- Holds a stereo camera in a delivery robot's front and covers the edges of its window.
- Datum: the camera's centre on the shell's outer face; y runs up.
- Shell: 3 mm plastic, flat over 260 mm of width. Its window is 208 x 78 mm with 6 mm corners, centred at y -18, and varies by about half a millimetre.
- Above, a light begins at y 36. Below, another opening, 144 mm wide at its top, begins at y -170.
- Camera: a nose 169.4 x 17.4 mm, 8 mm high, on a flange 198 x 12 x 2 mm with two 3.2 mm holes at x ±94. Its lenses lie 1.5 mm behind the nose's front and need an open view.
- Seen by the public; rain and sun.
- Yearly number: 100.

A thin shield, a deep plug and a scoop in one piece would need a mould with many faces. For 100 a year I print it from PA12 powder and paint it.

The plug is 207 x 77 mm, 1 mm less than the window, so it goes in despite the window's scatter and the paint. The 1.6 mm shield covers that gap and gives the bonding face. It is 254 mm wide at the top to stay on the shell's flat part, ends 1 mm below the light, and narrows to 132 mm above the lower opening.

The plug is 9 mm deep. That gives the camera's two tapping screws 8 mm blind holes which don't break through the front. It also sets the lenses 4.1 mm behind the shield's face, where they are sheltered from knocks and the edge hardly cuts their view.

The slot is 170 x 18 mm, 0.3 mm clear of the nose all round. A shallow scoop lies below it.

CAD program (CadQuery, mm):

```python
"""Camera bezel. The shield on the front, with the stereo camera's slot and the scoop below it. z = 0 is the shell's face at the slot."""

import cadquery as cq

NOTCH_HEAD = 72
NOTCH_Z = 622
STEREO_Z = 792
SLOT = (170, 18)
WINDOW, WINDOW_Z, WINDOW_PLAY = (208, 78), 774, 1  # the bezel's shield covers the play round its plug
TAB_Z = 828

top, foot, low, t, deep = TAB_Z - STEREO_Z - 1, NOTCH_Z - STEREO_Z + 0.5, WINDOW_Z - STEREO_Z, 1.6, 9

shield = (
    cq.Workplane("XY")
    .polyline([(127, top), (-127, top), (-106, -70), (-NOTCH_HEAD + 6, foot), (NOTCH_HEAD - 6, foot), (106, -70)])
    .close()
    .extrude(t)
    .edges("|Z and (not >Y) and (not <Y)")
    .fillet(200)
)

plug = (
    cq.Workplane("XY", origin=(0, low, 0))
    .rect(WINDOW[0] - WINDOW_PLAY, WINDOW[1] - WINDOW_PLAY)
    .extrude(-deep)
    .edges("|Z")
    .fillet(6)
)

mouth = (
    cq.Sketch()
    .polygon([(90, -14), (-90, -14), (-100, -52), (100, -52), (90, -14)])
    .vertices()
    .fillet(5)
    .reset()
)
floor = (
    cq.Sketch()
    .polygon([(85, -17), (-85, -17), (-87, -26), (87, -26), (85, -17)])
    .vertices()
    .fillet(3)
    .reset()
)
scoop = (
    cq.Workplane("XY")
    .placeSketch(
        mouth.moved(cq.Location(cq.Vector(0, 0, t))),
        floor.moved(cq.Location(cq.Vector(0, 0, 2 - deep))),
    )
    .loft()
)

slot = cq.Workplane("XY", origin=(0, 0, t)).slot2D(*SLOT).extrude(-t - deep)
holes = cq.Workplane("XY", origin=(0, 0, -deep)).pushPoints([(94, 0), (-94, 0)]).circle(2.3 / 2).extrude(8)

result = shield.union(plug).cut(scoop).cut(slot).cut(holes)
```
